A robot's laser scanner looks out through a slot across the front of the body. This wall closes the slot behind the scanner, so that no hand or wiping water gets into the electronics. Positions are from the scanner's axis.

1. The scanner sweeps 270 degrees, centred on straight ahead. The wall must stay out of that fan.
2. The scanner's body is 60 mm across.
3. The slot's floor and roof are level steel sheets 50 mm apart, and the wall is joined to both for good.
4. The body's side panels have their inner faces 178.8 mm to each side. Their openings end 183 mm behind the axis, and the wall must close them there.
5. A bulkhead, 170 mm wide and centred, stands 96 mm behind the axis.
6. It carries no load beyond a cleaning hand. It is coated with the shell.
7. 500 a year.

The blind quarter behind the scanner is a 90 degree vee, so the wall follows it: two wings at 45 degrees, running out to the rear ends of the side openings. They aim at a point 4 mm behind the axis, which keeps them 4 × sin 45° = 2.8 mm clear of the outermost rays.

A sharp vee would run through the scanner itself. So the wall is flat in the middle, 88 mm wide and 48 mm behind the axis. That leaves 18 mm behind the scanner's body and 47 mm before the bulkhead. The wings come much closer to the bulkhead's corners, 85 mm to each side, but still clear them by (96 − 85 − 4) × sin 45° − 1.21 = 3.7 mm.

The wall is one strip of 1.21 mm DC01 steel, 50 mm high, laser cut with two 45 degree bends. It has no flanges: floor and roof are welded along its edges, and they hold it straight. Its square-cut ends only touch the side panels, along one edge each, which doesn't keep wiping water out. So each end must also be welded to its panel, over the full 50 mm.

The part in CadQuery (millimetres):

```python
"""Slot wall. The front faces -y, and the scanner's axis is at x = 0, y = -208; z = 0 is the upper face of the slot's floor."""

import math
import cadquery as cq

SKIN = 1.21
WIDTH = 360
SLOT_H = 50
VEE_Y = -204
VEE_BACK_Y = -160


def sin(angle):
    return math.sin(math.radians(angle))


def symmetric(*points):
    """An outline from its half at +x."""
    return [*points, *((-x, y) for x, y in reversed(points))]


INSIDE = WIDTH / 2 - SKIN
SLOT_END = VEE_Y + INSIDE

shift, back = SKIN * sin(45), VEE_BACK_Y + SKIN
outline = symmetric(
    (back - VEE_Y - 2 * shift, back),
    (INSIDE - shift, SLOT_END + shift),
    (INSIDE, SLOT_END),
    (VEE_BACK_Y - VEE_Y, VEE_BACK_Y),
)

result = (
    cq.Workplane("XY")
    .polyline(outline)
    .close()
    .extrude(SLOT_H)
    # inside of the bends, then outside
    .edges("|Z and <<Y[-2]")
    .fillet(SKIN)
    .edges("|Z and <Y")
    .fillet(2 * SKIN)
)
```
